At the root of each robot finger, and twice in the thumb, two joints cross at right angles with their axes 17 mm apart. This is the piece between them.
- At each joint it takes hold of a bought drive's output shaft: 7 mm diameter, with flats 4 mm apart at both ends and an M2 thread in each end. The wafer-head screws are 6.5 mm across, and their heads 0.8 mm high.
- The drive's head between the shaft ends is 9.6 mm wide and up to 14 mm round, and needs about 1.5 mm on each side for a flexible circuit wound round the shaft. The circuit continues from one joint to the other.
- The part that holds each drive begins 9 mm from the axis. The joints swing up to 90 degrees.
- The next finger is 21 mm away.
- Peak torque at either joint is 2.7 N m.
- 1800 a year.

Two crossed forks in a short square bar do the job: 17 x 17 mm and 34 long, with its long edges rounded by 4. That is no stock size, so it is sawn from 20 mm square bar and milled on its sides and at each end. The 17 mm leave 4 mm to the next finger, and 3.2 between the screw heads, which stand out by 0.4. Each fork is 13 mm wide inside, which gives the 9.6 mm head 1.7 on each side for the circuit, and its arms are 2 mm thick. Between the two fork roots a web of 2.2 mm remains, with a 2.5 mm hole for the circuit.

The shaft's flats slide into open slots of 4.12 mm, so a finished drive goes in from the end. The screw heads sit 0.4 mm deep in 6.6 mm spot faces, which locks the shaft in its slot. The fork ends are rounded by 8 mm, so they sweep within 8.7 of the axis and miss the part at 9.

At 2.7 N m I estimate 290 MPa in the prongs beside the slots, still to be tested. 6061 yields at about that, hence 7075-T6.

CAD program (FreeCAD, mm):

```python
"""Knuckle. Two forks at right angles."""

import FreeCAD as App
import Part
from FreeCAD import Vector

KNUCKLE = 17
SLOT_PLAY = 0.12  # of a milled slot over the nominal width of a bought part's flats
X, Z = Vector(1, 0, 0), Vector(0, 0, 1)
SIDES = (-1, 1)  # the two arms of a fork


def block(x0, x1, y0, y1, z0, z1):
    return Part.makeBox(x1 - x0, y1 - y0, z1 - z0, Vector(x0, y0, z0))


def rod(diameter, start, way, length):
    return Part.makeCylinder(diameter / 2, length, start, way)


LINK = 17
LINK_EDGE = 4
FORK = 13
OUTPUT, TANG = 7, 4  # a drive's steel output: its diameter, and the width over the flats, which run right across each end
ROOM = 7.4  # from a drive's axis to the root of the fork that it turns in
FORK_CORNER = 8
COIL_X = 5.4
SPOT_FACE = 6.6
SPOT_DEPTH = 0.4


def link_bar(z0, z1, size=LINK, edge=LINK_EDGE):
    bar = block(-size / 2, size / 2, -size / 2, size / 2, z0, z1)
    upright = [e for e in bar.Edges if e.BoundBox.ZLength > (z1 - z0) / 2]
    return bar.makeFillet(edge, upright)


def spot_face(centre, way):
    """For a joint screw's head, in the fork's arm that lies along way from the joint's centre."""
    return rod(SPOT_FACE, centre + way * (LINK / 2 - SPOT_DEPTH), way, SPOT_DEPTH)


def finger_fork(shape, place, eye=LINK / 2, corner=FORK_CORNER, end=LINK / 2):
    """Cuts a fork about x, open toward -z, with a slot in each arm for the output's flats, and a spot face round it."""
    arm = block(-15, 15, -eye, eye, -end, 20)
    end_edges = [e for e in arm.Edges if e.BoundBox.XLength > 29 and e.CenterOfMass.z < 0]
    beyond = block(-15, 15, -15, 15, -15, 0).cut(arm.makeFillet(corner, end_edges))
    slot = TANG + SLOT_PLAY
    tools = [
        beyond,
        block(-15, 15, -slot / 2, slot / 2, -15, OUTPUT / 2),
        block(-FORK / 2, FORK / 2, -15, 15, -20, ROOM),
    ]
    tools += [spot_face(Vector(0, 0, 0), X * side) for side in SIDES]
    for tool in tools:
        shape = shape.cut(tool.transformed(place.toMatrix()))
    return shape


link = link_bar(-KNUCKLE - LINK / 2, LINK / 2)
link = finger_fork(link, App.Placement(Vector(0, 0, 0), App.Rotation(X, 180)))
link = finger_fork(link, App.Placement(Vector(0, 0, -KNUCKLE), App.Rotation(Z, 90)))
link = link.cut(rod(2.5, Vector(COIL_X - 0.25, COIL_X - 0.25, 0), Vector(0, 0, -1), KNUCKLE))

result = link
Part.show(result)
```
